At the foot of a sloping brace, this piece joins the brace's leg to a floor rail in a frame that is delivered in parts. The leg is a 75 × 50 mm box tube at 49° to the floor, leaning forward as it rises. Its cut end covers 99 × 50 mm, and the rail's top face is 50 mm wide. The joint has to come apart with hand tools and take up 3 mm of welding error along the rail in either direction. With a loaded lever and full plate storage, the leg presses down with about 2.1 kN, and with more when a lever is let fall. The leg is otherwise sealed, so hot gas must escape during welding. Each machine has two, which makes 600 a year.

The leg presses the joint together, so a flat plate on the rail is enough, with a bolt at each end. I cut it by laser from 8 mm S235, 202 × 50, as wide as the rail.

The M12 bolts are 168 apart, and the leg is welded 16 behind the plate's middle. The front bolt is then 50 from the leg. It lies under the leg's overhang, and this distance leaves about 44 of height above the near edge of its washer. The rear bolt is in the open and needs only 18.

The holes are slots of 14 × 18 along the plate, which give an M12 bolt 3 either way. An 8 mm hole in the middle opens into the leg and lets the welding gas out. The corners have a 6 radius, and the plate is powder coated with the frame.

CAD program (CadQuery, mm):

```python
"""Leg plate."""

import cadquery as cq

THIN = 50
PLATE = 8
PLATE_CORNER = 6
BOLT_HOLE = 14
BOLT_SLOT = 18  # in the joint plates, so that each joint takes up 3 of welding error either way
VENT = 8  # lets the air out of closed tubes in welding
LEG_PLATE = 202
LEG_BOLTS = 168


def pair(middle, spacing):
    return [middle - spacing / 2, middle + spacing / 2]


def in_line(spacing):
    return [(x, 0) for x in pair(0, spacing)]


result = (
    cq.Workplane("XY")
    .box(LEG_PLATE, THIN, PLATE, centered=(True, True, False))
    .edges("|Z")
    .fillet(PLATE_CORNER)
    .cut(
        cq.Workplane("XY")
        .pushPoints(in_line(LEG_BOLTS))
        .slot2D(BOLT_SLOT, BOLT_HOLE)
        .extrude(PLATE)
    )
    .cut(cq.Workplane("XY").circle(VENT / 2).extrude(PLATE))
)
```
